- Drives the waist of a palletizing robot from a servo motor, in grease.
- Motor shaft: Ø35, pointing down, 73 mm long below its collar, with a 10 mm key and an M12 thread in its end.
- Driven wheel: 96 teeth, module 2.5, 20° involute, 26 mm wide. It lies from 49 to 75 mm below the collar, and the axes are 151.25 mm apart.
- The motor is lowered in with this part already on it, through an opening of Ø79.
- Torque: 28.6 N m rated, 71.6 N m peak, in both directions, at up to 3000 rpm.
- 150 a year. It must come off the shaft again when the motor is changed.

The centre distance fixes the teeth: 2 × 151.25 / 2.5 − 96 = 25. The tip circle is then Ø67.5 and passes the opening.

At peak the teeth carry 71.6 / 0.03125 = 2.3 kN, reversing at high speed, so the pinion is 16MnCr5: turned, broached, hobbed and case hardened, with a ground bore. The toothed part is 34 mm wide and overlaps the wheel by 4 mm on each side, so small height errors cost no contact.

The hub that reaches up to the motor's collar is Ø52. That is below the Ø56.25 root circle, so the hob runs out freely.

The pinion is 79 mm long, 6 mm more than the shaft. A washer under the end screw therefore clamps the pinion against the collar. The keyway leaves 4.6 mm of hub wall at its corners.

CAD program (build123d, mm):

```python
"""Waist pinion. The motor's collar is at z = 0, and +Z points down, toward the shaft's end."""

import math
from collections import namedtuple
from build123d import *

def polar(radius, angle, centre=(0, 0)):
    return centre[0] + radius * math.cos(math.radians(angle)), centre[1] + radius * math.sin(math.radians(angle))


ORIGIN = (0, 0)
Motor = namedtuple("Motor", "square corner flange spigot circle screw shaft reach key end_screw stack brake encoder")
BIG_MOTOR = Motor(180, 230, 18, 114.3, 200, 12, 35, 79, 10, 12, 215, 55, 40)
MODULE = 2.5
PINION_TEETH = 25
BACKLASH = 0.05
PINION_FACE = 34
PINION_HUB = 52


def outline(corners):
    """A sketch through corners (x, y) or (x, y, radius)."""
    with BuildSketch() as sketch:
        Polygon(*[c[:2] for c in corners][::1 if sum(a[0] * b[1] - a[1] * b[0] for a, b in zip(corners, [*corners[1:], corners[0]])) > 0 else -1], align=None)
        for c in corners:
            if len(c) > 2 and c[2]:
                fillet(sketch.vertices().sort_by_distance((*c[:2], 0))[0], c[2])
    return sketch.sketch


def oblong(width, height, radius=0, at=ORIGIN):
    return outline([(at[0] + x * width / 2, at[1] + y * height / 2, radius) for x, y in ((-1, -1), (1, -1), (1, 1), (-1, 1))])


def slab(sketch, start, end, draft=0, edge=0, frame=Plane.XY, mode=Mode.ADD):
    """Extrudes a sketch from one level of the frame to another; it narrows by the draft, and its last edge is rounded."""
    solids, way = [], Vector(0, 0, end - start)
    for face in sketch.faces():
        solid = Solid.extrude(face.moved(Pos(Z=start)), way)
        if draft:
            solid = solid.draft([f for f in solid.faces() if abs(f.normal_at().Z) < 0.5], Plane((0, 0, start), z_dir=way), draft)
        if edge:
            solid = solid.fillet(edge, solid.edges().group_by(Axis.Z)[-1 if end > start else 0])
        solids.append(solid.moved(frame.location))
    return add(solids, mode=mode)


def broken(profile):
    """A turned profile (radius, z) or (radius, z, chamfer) as plain points."""
    points = []
    for before, here, after in zip([profile[-1], *profile], profile, [*profile[1:], profile[0]]):
        size = here[2] if len(here) > 2 else 0
        points += [tuple(h + (o - h) * size / math.dist(here[:2], other[:2]) for h, o in zip(here[:2], other)) for other in (before, after)] if size else [here[:2]]
    return points


def spun(section, frame=Plane.XY, mode=Mode.ADD):
    """Revolves a half section (radius, z) about the frame's Z."""
    return add(Solid.revolve((Plane.XZ * section).face(), 360, Axis.Z).moved(frame.location), mode=mode)


def turned(profile, frame=Plane.XY, mode=Mode.ADD):
    return spun(outline(broken(profile)), frame, mode)


def stations(start, end, count):
    return [start + (end - start) * k / (count - 1) for k in range(count)]


def gear_outline(teeth):
    """Involute teeth of 20 degrees, the first on +X."""
    pitch = MODULE * teeth / 2
    base, root, tip = pitch * math.cos(math.radians(20)), pitch - 1.25 * MODULE, pitch + MODULE
    involute = lambda r: math.tan(a := math.acos(min(base / r, 1))) - a
    half = lambda r: math.degrees((math.pi * MODULE / 2 - BACKLASH) / (2 * pitch) + involute(pitch) - involute(r))
    radii, step = stations(root, tip, 6), 360 / teeth
    with BuildLine() as tooth:
        for side in (-1, 1):
            Spline([polar(r, side * half(r)) for r in radii])
        ThreePointArc(*[polar(tip, side * half(tip)) for side in (-1, 0, 1)])
        ThreePointArc(polar(root, half(root)), polar(root, step / 2), polar(root, step - half(root)))
    return Face(Wire([edge.rotate(Axis.Z, k * step) for k in range(teeth) for edge in tooth.edges()]))


PINION_TIP = MODULE * (PINION_TEETH + 2) / 2
PINION_PROFILE = [(BIG_MOTOR.shaft / 2, 0, 0.5), (PINION_HUB / 2, 0, 1), (PINION_HUB / 2, BIG_MOTOR.reach - PINION_FACE), (PINION_TIP, BIG_MOTOR.reach - PINION_FACE, 0.5), (PINION_TIP, BIG_MOTOR.reach, 0.5), (BIG_MOTOR.shaft / 2, BIG_MOTOR.reach, 0.5)]
KEYWAY_DEPTH = 3.3  # DIN 6885


def keyway(motor, play=0):
    return oblong(motor.shaft / 2 + KEYWAY_DEPTH - 4 * play, motor.key - play, at=((motor.shaft / 2 + KEYWAY_DEPTH) / 2, 0))


with BuildPart() as pinion:
    turned(PINION_PROFILE)
    slab(gear_outline(PINION_TEETH), -1, BIG_MOTOR.reach + 1, mode=Mode.INTERSECT)
    slab(keyway(BIG_MOTOR), 0, BIG_MOTOR.reach, mode=Mode.SUBTRACT)

result = pinion.part
```
